Output shaft of a hobby servo: it takes torque from the last pinion to the horn, turns the angle sensor and limits travel. Up to 0.3 N m at stall. Heights are from the thrust washer it stands on.

- Pinion: 8 teeth, module 0.5, shift +0.4, 20°, 7.2 mm away, from 9.15 to 12.85, in PBT-GF30. Reduction 20:8. Below it, from 6.95 to 9.15, its wheel comes within 1.98 mm of our axis; lower down, from 3.35 to 4.15, the train's first wheel comes within 1.95 mm.
- Sensor shaft: 2 mm, flat 0.5 from its axis, up to 4.8; must turn without play.
- Deck: bore 3.58 up to 1.2; above it a track, up to 3.2, whose ends must stop the shaft at ±100°, with 4.3 mm of radius free.
- Bearing: bore 6.1, from 13.0 to 14.6.
- Horn: 25-tooth spline, 5.9 over 5.4, up to 18.4; its 2.6 mm screw reaches down to 11.4.

Yearly: 200,000.

One moulding does all these jobs, which avoids any joint in the torque path. At 0.3 N m the teeth carry 60 N at a 5 mm radius, so the material is PA6-GF30, an unlike partner to the PBT pinion.

The wheel is 3.5 mm thick at the teeth and cored from below to a 1.6 mm web. The stem under it must pass the two neighbouring wheels, so it grows only from 3.5 to 3.7 mm in diameter.

The fin for the stops runs from the web down into the track. It is 2 mm thick there and reaches 4.2 mm from the axis, which keeps the stop force to about 101 N. It points away from the pinion at mid-travel and clears both wheels at both ends.

The pocket for the sensor is 0.02 mm tight on shaft and flat, so no play enters the reading. Above the wheel come a 6 mm journal, the spline, and a 2.2 mm pilot hole 8 mm deep for the horn screw.

CAD program (build123d, mm):

```python
"""Output gear."""

import math
from build123d import *

HIGH_TOP = 29.2
DRAFT, SHUT_OFF_DRAFT = 0.55, 3
INSIDE_R = 0.3
DECK_TOP = 17.8
LEAD_IN = 0.2
TIGHT = 0.02
MESH_4 = (0.5, 8, 20, 0.4, 0.04, 20, 0.25)
PINION_ADDENDUM, WHEEL_ADDENDUM = 0.85, 0.95  # in modules; short tips keep their land
BACKLASH = 0.05
WASHER_Z = 14.3
WASHER_T = 0.3
STEM_Z, STEM_D = WASHER_Z + WASHER_T, 3.5  # the output gear's stem is pushed onto the potentiometer's shaft; a bore of the deck backs it up
WHEEL_Z = 23.95
WHEEL_FACE = 3.5
WHEEL_HUB_R, WHEEL_RIM_R, WHEEL_WEB = 1.85, 3.2, 1.6
STOP_R = 4.2
STOP_W = 2
STOP_Z = 16
JOURNAL_D = 6
SPLINE_TEETH, SPLINE_D, SPLINE_ROOT_D, SPLINE_TOP = 25, 5.9, 5.4, 33  # the 25T radio-control spline
HORN_ANGLE = -31
HORN_PILOT_D = 2.2
HORN_SCREW = (2.6, 8, 5.6, 1.4, 0.4, 2.8)
POT_Z = 13.4
POT_SHAFT_D, POT_SHAFT_FLAT, POT_SHAFT_L = 2, 0.5, 6
UP = (Align.CENTER, Align.CENTER, Align.MIN)
DOWN = (Align.CENTER, Align.CENTER, Align.MAX)


def level(z):
    return Plane.XY.offset(z)


def polar(radius, degrees):
    return radius * math.cos(math.radians(degrees)), radius * math.sin(math.radians(degrees))


def top_edges(shape):
    return shape.edges().group_by(Axis.Z)[-1]


def bottom_edges(shape):
    return shape.edges().group_by(Axis.Z)[0]


def prism(plan, z0, z1, angle=DRAFT, edge_r=0.0):
    """A plan raised from height z0 to z1, above or below. It narrows toward z1 by its draft, and may be rounded there."""
    with BuildPart(level(z0)) as placed:
        for face in plan.faces():
            with BuildPart(mode=Mode.PRIVATE) as solid:
                extrude(face, abs(z1 - z0), dir=(0, 0, z1 - z0))
                if angle:
                    draft([f for f in solid.faces() if abs(f.normal_at().Z) < 0.5], Plane((0, 0, 0), z_dir=(0, 0, z1 - z0)), angle)
                if edge_r:
                    fillet(top_edges(solid) if z1 > z0 else bottom_edges(solid), edge_r)
            add(solid.part)
    return placed.part


def bore(d, depth, lead_in=LEAD_IN):
    """The cutter for a hole that goes down from its origin, with a lead-in at the mouth."""
    with BuildPart() as cutter:
        Cylinder(d / 2, depth, align=DOWN)
        Cone(d / 2, d / 2 + lead_in, lead_in, align=DOWN)
    return cutter.part


def teeth(z, module, count, shift, pressure_angle, addendum, dedendum, gap_at_left):
    """An involute outline whose roots are one arc, tangent to both flanks: a tooth points to +x, or a gap to -x."""
    alpha, pitch_r = math.radians(pressure_angle), module * count / 2
    base_r, tip_r, root_r = pitch_r * math.cos(alpha), pitch_r + module * (addendum + shift), pitch_r - module * (dedendum - shift)
    thickness = math.pi / 2 + 2 * shift * math.tan(alpha) - BACKLASH / module / 2

    def roll(r):
        return math.acos(base_r / max(r, base_r))

    def half_angle(r):
        return math.degrees(thickness / count + math.tan(alpha) - alpha - math.tan(roll(r)) + roll(r))

    def arc_floor(r):
        """How deep the arc reaches that leaves the flanks at radius r."""
        half_gap = math.pi / count - math.radians(half_angle(r))
        return r * math.cos(half_gap) - r * math.sin(half_gap) * math.tan(math.pi / 4 - (half_gap + roll(r)) / 2)

    foot_r = root_r
    while arc_floor(foot_r) < root_r:
        foot_r += 0.001
    start_r = base_r if foot_r < base_r - 0.02 else foot_r
    flank = [(r, half_angle(r)) for r in (start_r, 0.6 * start_r + 0.4 * tip_r, tip_r)]
    step, foot = 360 / count, half_angle(start_r)
    with BuildSketch(level(z)) as plan:
        with BuildLine():
            for k in range(count):
                at = k * step + (180 + step / 2 if gap_at_left else 0)
                for side in (-1, 1):
                    ThreePointArc([polar(r, at + side * a) for r, a in flank])
                    if start_r > foot_r:
                        Line(polar(foot_r, at + side * foot), polar(start_r, at + side * foot))
                ThreePointArc(polar(tip_r, at - flank[-1][1]), polar(tip_r, at), polar(tip_r, at + flank[-1][1]))
                ThreePointArc(polar(foot_r, at + foot), polar(root_r, at + step / 2), polar(foot_r, at + step - foot))
        make_face()
    return plan.sketch


def wheel_teeth(z, mesh, gap_at_left=False):
    module, _, count, _, shift, pressure_angle, root_play = mesh
    return teeth(z, module, count, shift, pressure_angle, WHEEL_ADDENDUM, PINION_ADDENDUM + root_play, gap_at_left)


def spline(z, play=0.0, turn=0.0):
    """The serration of output shaft and horn."""
    step = 360 / SPLINE_TEETH
    tooth = [(SPLINE_ROOT_D, -0.38), (SPLINE_D, -0.14), (SPLINE_D, 0.14), (SPLINE_ROOT_D, 0.38)]
    with BuildSketch(level(z)) as plan:
        Polygon([polar(d / 2 + play, turn + (k + part) * step) for k in range(SPLINE_TEETH) for d, part in tooth], align=None)
    return plan.sketch


def flatted_shaft(z, play=0.0):
    """The potentiometer's shaft in plan, its flat toward -x."""
    with BuildSketch(level(z)) as plan:
        Circle(POT_SHAFT_D / 2 + play)
        with Locations((-POT_SHAFT_FLAT - play, 0)):
            Rectangle(POT_SHAFT_D, 2 * POT_SHAFT_D, align=(Align.MAX, Align.CENTER), mode=Mode.SUBTRACT)
    return plan.sketch


def coring(z, inner_r, outer_r, depth):
    """A drafted ring groove with a rounded floor, cut upward into a wheel's underside."""
    lean = depth * math.tan(math.radians(SHUT_OFF_DRAFT))
    with BuildPart() as groove:
        with BuildSketch(Plane.XZ) as section:
            Polygon((inner_r, z), (outer_r, z), (outer_r - lean, z + depth), (inner_r + lean, z + depth), align=None)
            fillet(section.vertices().group_by(Axis.Y)[-1], INSIDE_R)
        revolve(axis=Axis.Z)
    return groove.part


wheel_z, journal_top, top = WHEEL_Z - STEM_Z, HIGH_TOP - STEM_Z, SPLINE_TOP - STEM_Z
wheel_top = wheel_z + WHEEL_FACE
with BuildPart() as gear:
    # Wheel, cored out from below, and its stem down to the deck
    extrude(wheel_teeth(wheel_z, MESH_4, gap_at_left=True), WHEEL_FACE)
    add(coring(wheel_z, WHEEL_HUB_R, WHEEL_RIM_R, WHEEL_FACE - WHEEL_WEB), mode=Mode.SUBTRACT)
    with BuildSketch(Plane.XZ):
        Polygon((0, 0), (STEM_D / 2 - LEAD_IN, 0), (STEM_D / 2, LEAD_IN), (WHEEL_HUB_R, wheel_z), (0, wheel_z), align=None)
    revolve(axis=Axis.Z)
    # Stop fin, from the wheel's web down into the deck's track, where it is STOP_W thick
    root_z = wheel_top - WHEEL_WEB / 2
    with BuildSketch(mode=Mode.PRIVATE) as fin:
        Rectangle(STOP_R, STOP_W + 2 * (root_z + STEM_Z - DECK_TOP) * math.tan(math.radians(DRAFT)), align=(Align.MIN, Align.CENTER))
        Circle(STOP_R, mode=Mode.INTERSECT)
    add(prism(fin.sketch, root_z, STOP_Z - STEM_Z))
    # Journal, and the spline with its end chamfered
    with Locations((0, 0, wheel_top)):
        Cylinder(JOURNAL_D / 2, journal_top - wheel_top, align=UP)
    extrude(spline(journal_top, turn=HORN_ANGLE), top - journal_top)
    with BuildSketch(Plane.XZ):
        Polygon((SPLINE_ROOT_D / 2 - 0.1, top), (JOURNAL_D / 2, top), (JOURNAL_D / 2, top - 0.4), align=None)
    revolve(axis=Axis.Z, mode=Mode.SUBTRACT)
    # Pilot hole of the horn screw, and the keyed pocket, which is tight on the potentiometer's shaft and its flat
    with Locations((0, 0, top)):
        add(bore(HORN_PILOT_D, HORN_SCREW[1], 0.3), mode=Mode.SUBTRACT)
    extrude(flatted_shaft(0, -TIGHT / 2), POT_Z + POT_SHAFT_L + 0.5 - STEM_Z, mode=Mode.SUBTRACT)
    Cone(POT_SHAFT_D / 2 + LEAD_IN, POT_SHAFT_FLAT, POT_SHAFT_D / 2 + LEAD_IN - POT_SHAFT_FLAT, align=UP, mode=Mode.SUBTRACT)

result = gear.part
```
